A 450 g toy dinosaur has fixed, bent arms, each built from an inner and an outer half that meet on a flat, upright joint; we need the outer half of the left one. Measured forward and up from the shoulder's centre, the inner half's rim follows three merged ovals: 32 x 14 mm at (7.5, -4.3), falling 36° forward; 23 x 10.4 at (22.5, -2.8), rising 55°; and 22 x 12 at (34.5, -0.3), falling 29°. Two round pegs of the inner half, 1.8 mm across, stand 2 mm past the joint at (9.5, -5.8) and (34.5, -0.3). A child may pull the hand with 90 N or drop the toy off a table, and no edge may hurt. Volume is 60,000 a year.

The outline is given, so the choices are depth, wall and how the halves hold. I make it a hollow ABS shell, injection moulded, because ABS is tough and takes cement well. The skin rises about 5.8 mm over the upper arm, 5.2 over the forearm and 4.4 over the hand, rounded all over and leaning in slightly so that it leaves the mould.

The wall is 1.4 mm. Its rim is the cement face: the outline is over 100 mm long, so a 90 N pull spread over it gives less than 90 / (100 x 1.4) = 0.64 MPa. A pull that peels the hand open loads it more, and needs a test.

Two 3.8 mm posts stand inside, with 1.95 mm holes for the 1.8 mm pegs. They set the halves in line while the cement dries. The holes are 4.3 and 2.8 mm deep, so the 2 mm pegs never touch bottom, and about 1.5 mm of skin stays over them.

The model, in FreeCAD:

```python
"""Left arm outer. x forward, y up; the shoulder's centre is at x 40.5, y 102.3. The joint is z = 0, and the shell rises from it toward -z, the toy's left."""

import FreeCAD as App
import Part
from FreeCAD import Vector
import math

DRAFT = 0.7  # degrees, on posts and ribs
LEAN = 0.03  # draft of the sculpted skins, as a slope
SKIRT = 3  # a skin runs this far past its parting
LEAD = 0.3
ARM = ((((48, 0, 98, 16, 6, 7, -36, 2.4, 1),), ((42, 102), (54, 94)), (8, 6, 7), (24, 16)),  # upper arm
       (((63, 0, 99.5, 11.5, 5.4, 5.2, 55, 2.4, 1),), ((60, 95.5), (66, 103.5)), (6, 5, 5), (20, 14)),  # forearm
       (((75, 0, 102, 11, 4.5, 6, -29, 2, 1),), ((72, 104), (78, 100)), (7, 5, 6), (20, 14)))  # hand
ARM_WALL = 1.4
ARM_POSTS = ((50, 96.5), 6), ((75, 102), 4.5)  # where the halves are pegged, and how thick each is there before LEAN lowers it by 3%


def sin(a):
    return math.sin(math.radians(a))


def cos(a):
    return math.cos(math.radians(a))


def tan(a):
    return math.tan(math.radians(a))


def depth_in(lumps, x, h, z):
    """How far a point lies outside the blended lumps; they lean in from the parting by LEAN, the draft."""
    f = 1000
    for cx, ch, cz, rx, rh, rz, tilt, n, blend in lumps:
        c, s = cos(tilt), sin(tilt)
        u, v, w = abs((x - cx) * c + (z - cz) * s) / rx, max(h - ch, 0) / rh, abs((z - cz) * c - (x - cx) * s) / rz
        m = (u ** n + v ** n + w ** n) ** (1 / n)
        d = (m - 1) / math.hypot((u / m) ** (n - 1) / rx, (v / m) ** (n - 1) / rh, (w / m) ** (n - 1) / rz) if m > 1e-6 else -min(rx, rh, rz)
        d = d if blend > 0 else -d
        f = (min(f, d) if blend > 0 else max(f, d)) - max(1 - abs((f - d) / blend), 0) ** 3 * blend / 6
    return f + LEAN * h


def skin_point(lumps, start, way, inset):
    """Where a line from start leaves the lumps, inset under their skin."""
    out = lambda t: depth_in(lumps, *(p + t * q for p, q in zip(start, way))) + inset
    a, b = 0, 0.5
    fa, fb = out(a), out(b)
    while fb < 0:
        a, fa, b = b, fb, b + min(max(-fb, 0.5), 6)
        fb = out(b)
    for _ in range(5):
        t = a - fa * (b - a) / (fb - fa)
        f = out(t)
        a, fa, b, fb = (t, f, b, fb) if f < 0 else (a, fa, t, f)
    return [p + t * q for p, q in zip(start, way)]


def under_skin(skin, past):
    """The solid between a skin and the plane z = -past."""
    stock = Part.makeBox(600, 600, 100, Vector(-300, -300, -past))
    pieces, _ = stock.generalFuse([skin])
    return sorted(pieces.Solids, key=lambda part: part.BoundBox.DiagonalLength)[-2]


def sculpt(form, inset=0.0, past=0.0):
    """One smooth solid that stands on the plane XY (or reaches past it): the form's skin, or the room inset under it."""
    lumps, spine, (rx, rh, rz), (nu, nv) = form
    if inset > 0:
        nu, nv = max(nu * 2 // 3, 18), max(nv * 2 // 3, 14)
    first, last = (Vector(x, y, 0) for x, y in spine)
    bow = last - first
    ahead = Vector(bow).normalize()
    wires = []
    for i in range(nu + 1):
        row = []
        for j in range(nv + 1):
            p, q = 2 * i / nu - 1, 2 * j / nv - 1
            u, v = p * math.sqrt(1 - q * q / 2), q * math.sqrt(1 - p * p / 2)
            r = max(math.hypot(u, v), 1e-9)
            du, dv, dh = rx * u / r * sin(90 * r), rz * v / r * sin(90 * r), rh * cos(90 * r)
            size, k = math.hypot(du, dv, dh), (1 + u) / 2
            at = first + bow * k
            start, way = (at.x, -SKIRT, at.y), ((du * ahead.x - dv * ahead.y) / size, dh / size, (du * ahead.y + dv * ahead.x) / size)
            x, h, z = skin_point(lumps, start, way, inset)
            row.append(Vector(x, z, h))
        curve = Part.BSplineCurve()
        curve.interpolate(Points=row, Parameters=[float(j) for j in range(nv + 1)])
        wires.append(Part.Wire([curve.toShape()]))
    skin = Part.makeLoft(wires, False, False, False, 8)
    return under_skin(skin.Faces[0], past)


def post(at, tip, root, d, draft=DRAFT):
    """A round post, or the hole that one leaves: d across at z = tip, and wider by its draft at z = root."""
    wide = d + 2 * (root - tip) * tan(draft)
    return Part.makeCone(d / 2, wide / 2, root - tip, Vector(*at, tip))


def bore(at, mouth, floor, d, draft=0.55):
    """A hole with a lead-in at its mouth; it is d across half way down."""
    more = (floor - mouth) / 2 * tan(draft)
    lead_in = Part.makeCone(d / 2 + more + LEAD + 0.1, d / 2 + more, LEAD + 0.1, Vector(*at, mouth - 0.1))
    hole = Part.makeCone(d / 2 + more, d / 2 - more, floor - mouth - LEAD, Vector(*at, mouth + LEAD))
    return lead_in.fuse(hole)


def arm_body(inset=0.0, past=0.0):
    upper_arm, forearm, hand = (sculpt(form, inset, past) for form in ARM)
    return upper_arm.fuse(forearm).fuse(hand).removeSplitter()


def make_arm_outer_right():
    room = arm_body(ARM_WALL, 1).cut([post(p, 0, 10, 3.8) for p, _ in ARM_POSTS])
    half = arm_body().cut(room)
    return half.cut([bore(p, 0, high - ARM_WALL - 0.3, 1.95) for p, high in ARM_POSTS])


shape = make_arm_outer_right()

result = shape.mirror(Vector(0, 0, 0), Vector(0, 0, 1))
Part.show(result)
```
